In a drone's propeller motor, two sealed 12 x 28 x 8 mm ball bearings share one 27.98 mm bore. This piece keeps their outer rings 19 mm apart, face to face, and goes in from the open lower end between the two. A 16 mm sleeve turns inside it at up to 4,000 rpm and holds the inner rings the same 19 mm apart. The propeller's pull, up to 200 N, can pass from the lower outer ring through it to the upper one, which rests against a lip. It may touch only the outer rings, never the seals. The yearly need is 1,800.

A plain bush does this, turned from 6061 tube. The length is the size that matters: 19 mm, matched to the inner sleeve, because any difference between the two would load the balls sideways.

The outside is 27.9 mm, so it slides into the bore by hand and only the bearings need pressing. The bore is 24.5 mm, more than 4 mm clear of the turning sleeve all round. With 0.3 mm chamfers on all four edges, each end bears from 25.1 to 27.3 mm diameter, out on the ring. That is 91 mm2, so 200 N makes about 2 MPa. Aluminium is ample, and the same metal as the housing grows with it as the motor warms.

The model, in FreeCAD:

```python
"""Outer spacer."""

import FreeCAD as App
import Part
from FreeCAD import Vector

TOWER_LIP = 24
BEARING_D = 28
BEARING_GAP = 19


def bush(outside, bore, length, edge=0.3):
    body = Part.makeCylinder(outside / 2, length).cut(Part.makeCylinder(bore / 2, length))
    rims = [e for e in body.Edges if isinstance(e.Curve, Part.Circle)]
    return body.makeChamfer(edge, rims)


OUTER_SPACER = bush(BEARING_D - 0.1, TOWER_LIP + 0.5, BEARING_GAP)

result = OUTER_SPACER
Part.show(result)
```
